We need 2,000 a year of the body that carries two apple combs along a C2050 chain. Take x from its middle, heights from the chain's axis and distances out from the centre line. Links have their middles at x = -9.4 and 22.4, with a 6.2 mm hole in plates 15 high, whose outer faces lie up to 9.0 out. The chain's pins end 10.2 out. A strip carries the chain's rollers on a ridge 5.1 down; its lips, 28 wide and 3 thick, have their top 8.1 down and stand out from a web 21 wide.

Combs turn on 4.5 trunnions 40 out and 3 up, latches on 4.5 trunnions 20.5 out and 10 up, all with hubs ending 8.6 to 8.8 from x = 0. Latch springs hook in 12.9 out, 14.1 up, and the latches' toes come to rest 17 out, 12.5 to 13.3 down. Two covers take 2.9 tapping screws at x = ±18 and ±28, 18 up on the centre line. Each cover also rests on two ribs at x = ±10, which reach 17 out and end 24.5 up there. A comb stops 65° down, with 0.4 kg landing 71 beyond its pivot; it can bear up to 19 inboard of that pivot, with a blade up to 4 thick about x = 0. Carriers repeat every 95.25.

The clip's place is settled by the links. The one at -9.4 falls inside a cross wall, so the tongues and their 5.9 mm studs sit at 22.4. The body is 76 mm long, which takes in the cover bosses and leaves 19 mm to the next carrier. Pairs of hooks at x = ±23 reach under the strip's lips.

The hard load is the apple landing with its comb. A shelf 3.5 mm thick runs out from the cross wall to 34.5 mm, and the comb's stop can reach in under it to 19 mm from the pivot, 8 mm short of the side wall. A stop at half that lever would see twice the force. The walls have 0.8 mm fillets where they meet the roof.

Comb seats open outward, since the latched load presses the trunnions inward. It is moulded in acetal with four slides, so the polyamide pivots run dry.

The part in CadQuery (millimetres):

```python
"""Comb saddle."""

import cadquery as cq
from math import acos, atan2, cos, degrees, hypot, radians, sin, tan

DRAFT = 1
DEEP_DRAFT = 0.6
SEAT_D = 4.75
SEAT_THROAT = 3.8
SEAT_LEDGE = 1.4
SEAT_RIM = 4.6
BLADE_HALF = 2
INSIDE_R = 1.3
STRIP_Z = 69
RIDGE_Z = 72
LIP_Z = 66
PITCH = 31.75
ROLLER_D = 10.16
PLATE_H = 15
CHAIN_Z = RIDGE_Z + ROLLER_D / 2
BEND_X = -136
WALL_IN, WALL_OUT, LEG_IN, LEG_OUT = 10.4, 13, 14.5, 17
ROOF_Z, DECK_Z, ROOF_TOP, STEP_Z, LEG_Z = PLATE_H / 2, 9.7, 10, -5, -15.5
SHOE_Z, HOOK_Y, HOOK_Z = STRIP_Z - CHAIN_Z + 0.15, 11, LIP_Z - CHAIN_Z - 0.25  # shoes over the strip's lips and hooks under them let a carrier roll 0.9 degrees
COMB_HOOKS = [(-23, 9), (23, 9)]
HOOK_RAMP, MOUTH = (1.5, 0.7), (2, 0.8)  # run and rise of the lead-ins on hooks, shoes and legs, for the joints between strips
END_PLATE_IN = 8.6
END_PLATE_T = 3.2
END_PLATE_TOP = 24.8
COMB_SADDLE_L = 76
TONGUE_HALF, TONGUE_Z, TONGUE_T = 3.6, (-3.3, 15), (1.2, 1.6)  # at the tip and at the root; it bends 3.5 over the outer plates, a strain of 3%
STUD_D, STUD_Y, STUD_NOSE = 5.9, 5.5, 1.5
CLIP_GAP, CLIP_HALF, CLIP_OUT, CLIP_TOP = 1.2, 7.4, 12, 17.5
LATCH_AT = (20.5, 10)
LEVER_HALF = 2.5
SPRING_WIRE = 0.35
SPRING_R = 3.5
SPRING_TURNS = 4
SPRING_LEG = 7.9
SPRING_HOLE = 1.6
COMB_X, COMB_LINK = -79, 2
COMB_AT = (40, 3)
COMB_SHELF_Z = -2.7
COMB_SHELF_T = 3.5
COMB_SHELF_END = 34.5
COVER_RIB_END = 17
EAR_X = (-28, 18)
EAR_Z = 18
BOSS_R = 3.3
PILOT_D = 2.3
CHEEK_IN = 9.2


def slope(angle):
    return tan(radians(angle))


def swung(point, about, angle):
    c, s, u, v = cos(radians(angle)), sin(radians(angle)), point[0] - about[0], point[1] - about[1]
    return about[0] + u * c - v * s, about[1] + u * s + v * c


def polar(about, radius, angle):
    return swung((about[0] + radius, about[1]), about, angle)


def chain_link_x(number):
    """Middle of a link along the lane, on which the body's own middle lies at COMB_X."""
    return BEND_X + (number + 0.5) * PITCH


def cheek_y(z):
    """The inner face of the clip's walls and tongues at height z."""
    return CHEEK_IN + (z - DECK_Z) * slope(DEEP_DRAFT)


def end_plate_top(y):
    return END_PLATE_TOP - y * slope(DRAFT)


SPRING_REACH, SPRING_SPLAY = hypot(SPRING_R, SPRING_LEG), degrees(atan2(SPRING_LEG, SPRING_R))
SPRING_CLOCK = -degrees(acos((LEVER_HALF + SPRING_WIRE / 2) / SPRING_REACH)) - SPRING_SPLAY
COMB_CLIP_X = chain_link_x(COMB_LINK) - COMB_X
COVER_BOSS_X = [side * x for side in (1, -1) for x in EAR_X]
PLATE_REACH = END_PLATE_IN + 2 * END_PLATE_T


def outline(*corners):
    """A face through corners (u, v) or (u, v, radius)."""
    points = [c[:2] for c in corners]
    face = cq.Sketch().polygon([*points, points[0]])
    for c in corners:
        if len(c) > 2:
            face = face.reset().vertices(cq.selectors.NearestToPointSelector((*c[:2], 0))).fillet(c[2])
    return face.reset()


def both_sides(half):
    """Corners of a shape that is symmetric about v, from those of its right half."""
    return [*half, *[(-c[0], *c[1:]) for c in reversed(half) if c[0]]]


def across(face, reach, x=0):
    """A prism with a face in (y, z), which extends by reach to both sides of x."""
    return cq.Workplane("YZ", origin=(x, 0, 0)).placeSketch(face).extrude(reach, both=True)


def drafted_panel(workplane, u0, u1, v0, v1, depth, draft):
    """A rectangular block from the workplane to depth, where it is thinner by the draft."""
    width, height, thinner = u1 - u0, v1 - v0, 2 * abs(depth) * slope(draft)
    return (
        workplane.center((u0 + u1) / 2, (v0 + v1) / 2)
        .rect(width, height)
        .workplane(offset=depth)
        .rect(width - thinner, height - thinner)
        .loft(ruled=True)
    )


def drafted_plan(near, far, reach, draft=DRAFT):
    """Plan of a cross wall from x = near to far, which thins toward both sides of the lane."""
    lean = reach * slope(draft)
    return outline((near, 0), (near + lean, -reach), (far - lean, -reach), (far, 0), (far - lean, reach), (near + lean, reach))


def saddle_section(skirt, top):
    """Outside of the walls that straddle the chain, and of the legs that straddle the strip."""
    return outline(*both_sides([(LEG_OUT, skirt), (LEG_OUT, STEP_Z, 1), (WALL_OUT, STEP_Z + 1, INSIDE_R), (WALL_OUT, top, 2), (0, top + 0.3)]))


def chain_section(bottom, mouth=0):
    """The room for chain and strip inside a saddle; a mouth widens it at the legs and shoes."""
    shoe, leg = SHOE_Z + mouth, LEG_IN + mouth
    return outline(*both_sides([(leg + (shoe - bottom) * slope(DRAFT), bottom), (leg, shoe, 0.6), (WALL_IN + (ROOF_Z - shoe) * slope(DRAFT), shoe), (WALL_IN, ROOF_Z, INSIDE_R)]))


def seat(at, opens, travel=0):
    """A trunnion's seat, open in that direction: room to float by travel, two barbs, and their lead-in."""
    r, throat, ledge = SEAT_D / 2, SEAT_THROAT / 2, SEAT_LEDGE + travel
    half = [(r, 0), (r, ledge), (throat, ledge), (throat, ledge + 0.6), (r + 0.3, ledge + 2.5), (r + 0.3, ledge + 5)]
    return (
        cq.Workplane("YZ")
        .moveTo(-r, 0)
        .threePointArc((0, -r), (r, 0))
        .polyline(both_sides(half)[1:-1], includeCurrent=True)
        .close()
        .extrude(PLATE_REACH, both=True)
        .rotate((0, 0, 0), (1, 0, 0), opens - 90)
        .translate((0, *at))
    )


def spring_hole(at):
    """The hole in a cross wall, against whose side a latch's spring hooks."""
    angle = SPRING_CLOCK - 360 * SPRING_TURNS - SPRING_SPLAY
    centre = polar(polar(at, SPRING_REACH, angle), (SPRING_HOLE - SPRING_WIRE) / 2, angle - 90)
    return cq.Workplane("YZ").moveTo(*centre).circle(SPRING_HOLE / 2).extrude(PLATE_REACH, both=True)


def chain_room(start, end, bottom):
    """The tunnel through a carrier from x = start to end, with a mouth at both ends."""
    run, rise = MOUTH
    stations = ((start - 1, rise), (start, rise), (start + run, 0), (end - run, 0), (end, rise), (end + 1, rise))
    sections = [chain_section(bottom, mouth).moved(cq.Location((0, 0, x))) for x, mouth in stations]
    return cq.Workplane("YZ").placeSketch(*sections).loft(ruled=True)


def hook(x, half, side):
    """Reaches under the strip's lip, so that fruit on one side doesn't overturn the chain."""
    return drafted_panel(cq.Workplane("XY", origin=(0, 0, HOOK_Z)), x - half, x + half, *sorted((side * HOOK_Y, side * (LEG_IN + 1))), LEG_Z - HOOK_Z, DRAFT)


def hook_window(x, half, side):
    """The opening in a leg through which the mould forms a hook's top, with a ramp at both ends."""
    run, rise = HOOK_RAMP
    end, lean, depth = half + 0.2, atan2(rise, run), 8

    def corners(wider):
        return both_sides([
            (end - run - wider * tan(lean / 2), HOOK_Z - wider),
            (end + wider, HOOK_Z - rise - wider * (1 + sin(lean)) / cos(lean)),
            (end + wider, SHOE_Z + wider),
        ])

    return (
        cq.Workplane("XZ", origin=(x, side * HOOK_Y, 0))
        .polyline(corners(0))
        .close()
        .workplane(offset=-side * depth)
        .polyline(corners(depth * slope(DRAFT)))
        .close()
        .loft(ruled=True)
    )


def clip_frames(x, top):
    """The two walls on the roof from which the tongues hang."""
    room = outline(*both_sides([(cheek_y(z), z) for z in (0, top + 1)]))
    return (
        drafted_panel(cq.Workplane("XZ", origin=(0, -CLIP_OUT, 0)), x - CLIP_HALF, x + CLIP_HALF, ROOF_Z + 1, top, 3 - CLIP_OUT / 2, -DRAFT)
        .cut(across(room, 2 * CLIP_HALF, x))
        .mirror("XZ", union=True)
    )


def clip_window(x, side):
    """The opening round a tongue."""
    half, (tip, root) = TONGUE_HALF + CLIP_GAP, TONGUE_Z
    return drafted_panel(cq.Workplane("XZ", origin=(0, side * (CHEEK_IN - 1), 0)), x - half, x + half, tip - CLIP_GAP, root, -side * 10, -DEEP_DRAFT)


def clip_shaft(x, side):
    """The opening in the roof through which the mould forms a stud's top."""
    half = TONGUE_HALF + CLIP_GAP
    return drafted_panel(cq.Workplane("XY"), x - half, x + half, *sorted((side * (STUD_Y - 1), side * cheek_y(0))), ROOF_TOP + 1, -DEEP_DRAFT)


def stud_ramp():
    """The underside of a stud, which the link's plate wedges aside as the carrier is pushed on."""
    return [(STUD_Y, STUD_NOSE), (cheek_y(0), -STUD_D / 2)]


def clip_tongues(x):
    (tip, root), (thin, thick) = TONGUE_Z, TONGUE_T
    inner = [(cheek_y(root + 1), root + 1), (cheek_y(0), 0), (cheek_y(-tip + 1), tip - 1)]
    blade = outline((-TONGUE_HALF, root + 1), (-TONGUE_HALF, tip, 3), (TONGUE_HALF, tip, 3), (TONGUE_HALF, root + 1))
    tongue = (
        cq.Workplane(cq.Plane((x, CHEEK_IN - 1, 0), (-1, 0, 0), (0, 1, 0)))
        .placeSketch(blade)
        .extrude(4, taper=DEEP_DRAFT)
        .intersect(across(outline(*inner, (inner[2][0] + thin, tip - 1), (inner[0][0] + thick, root + 1)), CLIP_HALF, x))
    )
    stud = (
        cq.Workplane("XZ", origin=(x, STUD_Y, 0))
        .circle(STUD_D / 2)
        .extrude(STUD_Y - CHEEK_IN - 0.5)
        .intersect(across(outline(*stud_ramp(), (CLIP_OUT, -STUD_D / 2), (CLIP_OUT, STUD_D), (STUD_Y + 0.2, STUD_D)), STUD_D, x))
    )
    return tongue.union(stud).mirror("XZ", union=True)


def openings(clip_x, hooks):
    return [cut for side in (-1, 1) for cut in (clip_window(clip_x, side), clip_shaft(clip_x, side), *[hook_window(*at, side) for at in hooks])]


def cross_wall(plate, side, inner=END_PLATE_IN):
    """A wall across the lane on that side of x = 0; it thins toward both ends and, above the roof, toward its top."""
    near, far = sorted((side * inner, side * (inner + END_PLATE_T)))
    lean = 50 * slope(DEEP_DRAFT)
    plans = [
        drafted_plan(near + thinner, far - thinner, 50, DEEP_DRAFT).moved(cq.Location((0, 0, z)))
        for z, thinner in ((LEG_Z, 0), (ROOF_Z, 0), (ROOF_Z + 50, lean))
    ]
    return cq.Workplane("XY").placeSketch(*plans).loft(ruled=True).intersect(plate)


def stop_rib(z, thick, end, reach):
    """A shelf on an end plate, with its underside at z, out to y = end and along the lane to x = reach."""
    return drafted_panel(cq.Workplane("XZ", origin=(0, cheek_y(z), 0)), -END_PLATE_IN - 1, reach, z, z + thick, cheek_y(z) - end, DEEP_DRAFT)


def saddle(length, plate, rib, clip_x, hooks, bosses):
    """Clips over the chain, and carries the pivots of both sides in two end plates."""
    plan = drafted_plan(-length / 2, length / 2, LEG_OUT + 1)
    body = across(saddle_section(LEG_Z, ROOF_TOP), length).intersect(cq.Workplane("XY").placeSketch(plan).extrude(-2 * LEG_Z, both=True))
    for part in [*[cross_wall(plate, side) for side in (-1, 1)], rib, rib.rotate((0, 0, 0), (0, 0, 1), 180), clip_frames(clip_x, CLIP_TOP)]:
        body = body.union(part)
    rise = EAR_Z - ROOF_Z
    for x in bosses:
        body = body.union(cq.Workplane("XY", origin=(x, 0, ROOF_Z)).circle(BOSS_R + rise * slope(DRAFT)).extrude(rise, taper=DRAFT))
        body = body.cut(cq.Workplane("XY", origin=(x, 0, ROOF_Z + 1.5)).circle(PILOT_D / 2).extrude(rise - 1.5))
    body = body.cut(chain_room(-length / 2, length / 2, LEG_Z - 1))
    for at in hooks:
        for side in (-1, 1):
            body = body.union(hook(*at, side))
    for cut in openings(clip_x, hooks):
        body = body.cut(cut)
    return body.union(clip_tongues(clip_x))


def with_mirror(*cuts):
    return [*cuts, *[cut.mirror("XZ") for cut in cuts]]


def comb_saddle_cuts():
    return with_mirror(seat(COMB_AT, 0), seat(LATCH_AT, 90), spring_hole(LATCH_AT))


(y, z), (latch_y, latch_z), rim = COMB_AT, LATCH_AT, SEAT_RIM
plate = across(outline(*both_sides([(LEG_OUT - 1.5, STEP_Z - 1), (LEG_OUT - 1, COMB_SHELF_Z - 0.3), (y - rim, COMB_SHELF_Z), (y + rim - 0.4, z - rim, 1), (y + rim - 0.4, z + rim, 1), (latch_y + rim, z + rim + 0.5, 1),
                                    (latch_y + rim, latch_z + rim - 0.4, 1), (COVER_RIB_END + 0.5, latch_z + rim - 0.2), (COVER_RIB_END, end_plate_top(COVER_RIB_END), 1), (0, END_PLATE_TOP)])), PLATE_REACH)
for cut in comb_saddle_cuts():
    plate = plate.cut(cut)

body = saddle(COMB_SADDLE_L, plate, stop_rib(COMB_SHELF_Z, COMB_SHELF_T, COMB_SHELF_END, BLADE_HALF - 0.4), COMB_CLIP_X, COMB_HOOKS, COVER_BOSS_X)


def on_roof(edge):
    """Whether an edge lies where an end plate stands on the roof."""
    centre = edge.Center()
    return ROOF_TOP + 0.1 <= centre.z <= ROOF_TOP + 0.25 and END_PLATE_IN < abs(centre.x) < END_PLATE_IN + END_PLATE_T


result = body.edges().filter(on_roof).fillet(0.8)
```
